- Turns 5 mm balls from a loaded row into a return bore at the end of a guide bar.
- Datum: centre of the loaded row on the bar's end face; x away from the bar, y toward the return row, z up.
- Return row at y 13; bore 5.6 mm.
- Bar end: y 0.5 to 16.8, z ±10. Peg holes, 2.2 mm wide and 3 deep, at y 14, z ±6.8.
- Two steel collars, 3.5 mm wide and 16 long, at y 8.75, z ±6.8, take the screws' force.
- On the outer end lies a 2 mm rubber wiper, to be squeezed 0.3 mm within the collars' length.
- A separate half-round piece, radius 3.7, forms the turn's inner wall.
- The fixed raceway's groove, radius 2.6, runs past at y below 0; the balls must be lifted out of it.
- A 1.5 mm wire at y −3.35 turns into the cap at x 13.55, with an 8 mm leg.
- Greased, 2 m/s. 1,600 a year.

A curved way for balls is slow to machine and simple to mould, and 1,600 a year pay for a small tool. Acetal slides well against steel balls.

The way is a half turn of 6.5 mm radius and 5.6 mm bore, open toward the bar, so the core draws straight out. The inner wall is a separate piece because it would trap that core.

A tongue of 2.2 mm radius and 3 mm height reaches into the groove from x 4.3 and lifts the balls out.

The length is 16 − 2 + 0.3 = 14.3 mm, which gives the wiper its squeeze. The collars pass through 3.6 mm bores and keep the screws' force off the plastic. Two 2 mm pegs line the way up with the bore.

The outline, 16.1 x 19.6 mm, stays inside the bar's. Pockets from the outer end even out the walls, and the sides have 0.6° of draft. A groove 1.5 mm wide seats the wire.

The part in build123d (millimetres):

```python
"""Return cap. x = 0 lies on the end of the guide bar; the tongue lifts the balls out of the raceway.
The loaded row's centre is at y = 0.5 here, so each y is 0.5 more than from the brief's datum."""

import math
from build123d import *

BAR_IN = 1
ROW_Y, TURN_R, RETURN_D = BAR_IN / 2, 6.5, 5.6
TURN_Y = ROW_Y + TURN_R
CAP_W = 16.1
CAP_H = 19.6
WIPER_T = 2
WIPER_SQUEEZE = 0.3
DRAFT = 0.6
COLLAR_D, COLLAR_L, COLLAR_PLAY = 3.5, 16, 0.1
CAP_L = COLLAR_L - WIPER_T + WIPER_SQUEEZE
TONGUE_R = 2.2
TONGUE_W = 3
TONGUE_X = 4.3
CAP_SCREW_Y = 9.25
CAP_SCREW_Z = 6.8
PEG_Y = 14.5
PEG_D = 2
PEG_L = 2
PAIRED_CORINGS = [(4.4, 6.8, 3.8, 3.2, 11.8), (14.1, 6.3, 3.6, 4.2, 11.8), (4.2, 2.9, 4, 2.2, 3.9)]  # y, z, width, height, depth
CORINGS = [(14.2, 0, 3.4, 5.4, 5.8), (9.4, 0, 3.4, 7.4, 3.7), *[(y, s * z, *size) for y, z, *size in PAIRED_CORINGS for s in (-1, 1)]]
INNER_R, INNER_L, INNER_PLAY = TURN_R - RETURN_D / 2, 7.8, 0.15
WIRE_D, WIRE_R, WIRE_LEG, WIRE_Y = 1.5, 3, 8, -2.85
ON_FLOOR = (Align.CENTER, Align.CENTER, Align.MIN)
RIGHT = Plane.YZ


def cap_pocket():
    """The balls' way round the turn, with the seat of the return guide."""
    r, seat_r, seat_z, lean = RETURN_D / 2, INNER_R + INNER_PLAY, INNER_L / 2 + INNER_PLAY, math.tan(math.radians(2 * DRAFT))
    with BuildPart(mode=Mode.PRIVATE) as pocket:
        with BuildSketch(Plane.YZ):
            with BuildLine():
                half = [(0, seat_z + seat_r * lean), (seat_r, seat_z), (seat_r, r + r * lean), (TURN_R, r)]
                Polyline(*[(TURN_Y - y, -z) for y, z in half[::-1]], *[(TURN_Y - y, z) for y, z in half])
                ThreePointArc((ROW_Y, r), (ROW_Y - r, 0), (ROW_Y, -r))
            make_face()
        revolve(axis=Axis((0, TURN_Y, 0), (0, 0, 1)), revolution_arc=180)
    return pocket.part


bore = (COLLAR_D + COLLAR_PLAY) / 2
with BuildPart() as cap:
    with BuildSketch(Plane.YZ):
        with Locations((BAR_IN, 0)):
            Rectangle(CAP_W, CAP_H, align=(Align.MIN, Align.CENTER))
    extrude(amount=CAP_L, taper=DRAFT)
    with BuildSketch(Plane.YZ.offset(TONGUE_X)):
        with Locations((ROW_Y, 0)):
            Circle(TONGUE_R)
        Rectangle(4 * TONGUE_R, TONGUE_W, mode=Mode.INTERSECT)
    extrude(amount=CAP_L - TONGUE_X, taper=DRAFT)
    add(cap_pocket(), mode=Mode.SUBTRACT)
    with BuildSketch():
        with Locations((CAP_L, WIRE_Y - WIRE_D)):
            Rectangle(2 * WIRE_R + WIRE_D, WIRE_LEG + 2 * WIRE_D, align=(Align.CENTER, Align.MIN))
        with Locations((CAP_L - WIRE_D, WIRE_Y + WIRE_D / 2)):
            RectangleRounded(CAP_L, 2 * WIRE_LEG, WIRE_R - WIRE_D / 2, align=(Align.MAX, Align.MIN), mode=Mode.SUBTRACT)
    extrude(amount=WIRE_D / 2, both=True, mode=Mode.SUBTRACT)
    with Locations(*[Plane(origin=(0, CAP_SCREW_Y, s * CAP_SCREW_Z), z_dir=RIGHT.z_dir) for s in (-1, 1)]):
        Cone(bore, bore + CAP_L * math.tan(math.radians(DRAFT)), CAP_L, align=ON_FLOOR, mode=Mode.SUBTRACT)
    for y, z, width, height, depth in CORINGS:
        with BuildSketch(Plane.YZ.offset(CAP_L)), Locations((y, z)):
            RectangleRounded(width, height, 1)
        extrude(amount=-depth, taper=2 * DRAFT, mode=Mode.SUBTRACT)
    with BuildSketch(Plane.YZ):
        with Locations(*[(PEG_Y, s * CAP_SCREW_Z) for s in (-1, 1)]):
            Circle(PEG_D / 2)
    extrude(amount=-PEG_L)

result = cap.part
```
